A spring balancer on a robot pulls through a hardened, ground 60 mm rod, which slides in and out of the cast iron barrel's nose. I need the bearing that guides the rod there.

The nose is bored 76 mm right through, over a length of 60 mm from its machined end face, which is 113 mm across. The rod travels about 310 mm, slowly, thousands of times a month. The spring's force runs along the rod and doesn't load the guide. What does is the weight hanging on the rod's inner end. The barrel swings freely on its trunnions, so this bearing alone keeps rod and barrel in line: it takes up to 0.6 kN sideways and a tilting moment of about 500 N·m. The bearing mustn't creep into the barrel as the rod drags on it. Expect dust and little care after greasing. 30 a year.

Slow sliding on a hardened rod, with dust and little grease, calls for a plain bronze bush rather than rolling elements. It is turned from cast phosphor bronze tube, which saves drilling out a solid bar.

The body is 60 mm long, as long as the bore. With the 6 mm of flange behind the wiper the rod has 66 mm of guidance, of which two grease grooves take 8 mm, so 0.6 kN presses with only 600 / (60 × 58) = 0.17 N/mm². The tilting moment counts for far more: it presses on the two ends with about 6 × 500,000 / (60 × 66²) = 11.5 N/mm², and the grooves, being near the middle, raise that only to 11.7 N/mm². Greased bronze bears that in slow sliding, but the ends will wear first.

The wall is 8 mm. Outside it measures 76.08 mm, a press fit in the 76 mm bore. The inside is turned to 60.1 mm because pressing closes part of that play. A 90 mm flange, 13 mm thick, rests on the nose and stops the bush from creeping inward. All ends have 1 mm chamfers, which help both the pressing and the rod's entry.

A plain bore would hold only the grease in its play, at most π × 60 × 66 × 0.05 = 620 mm³, and nothing would wipe dust off the rod. So two ring grooves near the middle of the bore, 4 mm wide and 1.5 mm deep, store another 2,300 mm³, which the rod's travel spreads to both ends. They are packed with grease before the rod goes in. The flange is thick enough for a seat in its outer face, 70 mm H8 and 7 mm deep, for a bought 60 × 70 × 7 mm wiper in a metal case. The wiper is pressed in after the bush, with its lip outward. That lip has to pass over the rod's end, so I ask the rod's designer for a 2 mm chamfer there.

The part in CadQuery (millimetres):

```python
"""Guide bush."""

import cadquery as cq

PRESS = 0.04
ROD_D = 60

BUSH_D = 76
BUSH_LENGTH = 60
FLANGE_D = 90
FLANGE_T = 13
WIPER_D, WIPER_T = 70, 7  # its seat, H8, lies in the flange's outer face
GROOVE_W, GROOVE_DEPTH, GROOVES_Z = 4, 1.5, (-35, -19)  # they store grease; heights of their middles
LEAD = 1

bore_r = (ROD_D + 0.1) / 2
bush_r = BUSH_D / 2 + PRESS
flange_r = FLANGE_D / 2
wiper_r = WIPER_D / 2

# Half section: (radius, height)
profile = [
    (bore_r + LEAD, -BUSH_LENGTH),
    (bush_r - LEAD, -BUSH_LENGTH),
    (bush_r, -BUSH_LENGTH + LEAD),
    (bush_r, 0),
    (flange_r, 0),
    (flange_r, FLANGE_T - LEAD),
    (flange_r - LEAD, FLANGE_T),
    (wiper_r + LEAD, FLANGE_T),
    (wiper_r, FLANGE_T - LEAD),
    (wiper_r, FLANGE_T - WIPER_T),
    (bore_r, FLANGE_T - WIPER_T),
    (bore_r, -BUSH_LENGTH + LEAD),
]

piece = cq.Workplane("XZ").polyline(profile).close().revolve(360, (0, 0, 0), (0, 1, 0))

for z in GROOVES_Z:
    groove = (
        cq.Workplane("XY")
        .workplane(offset=z - GROOVE_W / 2)
        .circle(bore_r + GROOVE_DEPTH)
        .extrude(GROOVE_W)
    )
    piece = piece.cut(groove)

result = piece
```
